- Takes the lifting eye's pull and the tether's pull on a small underwater vehicle, and keeps its round housing from rolling.
- Lengths run aft from the fore arch's middle; heights are from the housing's axis.
- Two plastic arches, at 0 and 145 mm, each 12 mm thick. Their undersides are at 73 mm, and an M5 screw comes down through each.
- Lifting eye at 49 mm: M6, reaching 8 mm below that level; 220 N upward.
- Tether shackle at 251 mm: needs a Ø8 hole; up to 85 N aft.
- Housing: Ø125 below the bar. On its top, at 203 mm, stands a screw head Ø5.5 and 3 mm high.
- Width free between the arches' notches: 22.4 mm.
- Seawater; 150 a year.

Between housing and arches there are 10.5 mm of height, so a stock flat bar of 16 × 10 mm fits without machining its faces. I saw it to 269 mm and cut the rest in one set-up on the mill. Aluminium 6061-T6 is strong enough and light.

The eye bends the bar between the arches: 220 × 49 × 96 / 145 = 7.1 N m. The M6 thread leaves 10 mm of width there, which gives 43 MPa, against a yield of about 240.

The bar lies under the arches, so lifting presses it against them and the two M5 screws only keep it in place. A groove 6 wide and 3 deep in the underside takes the housing's screw head with 0.25 mm of play on each side. It runs out at the stern end. The Ø8 tether hole keeps 6 mm of metal behind it, 7 mm thick where the groove passes.

The part in CadQuery (millimetres):

```python
"""Lifting bar. y runs aft, with the fore arch's middle at y = 151; z = 0 is the underside, 63 above the housing's axis."""

import cadquery as cq

MIDSHIP = 200
CRADLES_Y = (151, 296)
BAR_W = 16
BAR_T = 10
BAR_Y = (143, 412)
TETHER_EYE = (402, 8)
KEYWAY = (6, 3)
KEYWAY_Y = 353
BAR_HOLES = {5: [(0, y) for y in CRADLES_Y], 6: [(0, MIDSHIP)], TETHER_EYE[1]: [(0, TETHER_EYE[0])]}

bar = (
    cq.Workplane("XY")
    .center(0, sum(BAR_Y) / 2)
    .rect(BAR_W, BAR_Y[1] - BAR_Y[0])
    .extrude(BAR_T)
)
for d, holes in BAR_HOLES.items():
    bar = bar.cut(cq.Workplane("XY").pushPoints(holes).circle(d / 2).extrude(BAR_T))

keyway = (
    cq.Workplane("XY")
    .center(0, (KEYWAY_Y + BAR_Y[1]) / 2)
    .slot2D(BAR_Y[1] - KEYWAY_Y + KEYWAY[0], KEYWAY[0], 90)
    .extrude(KEYWAY[1])
)

result = bar.cut(keyway)
```
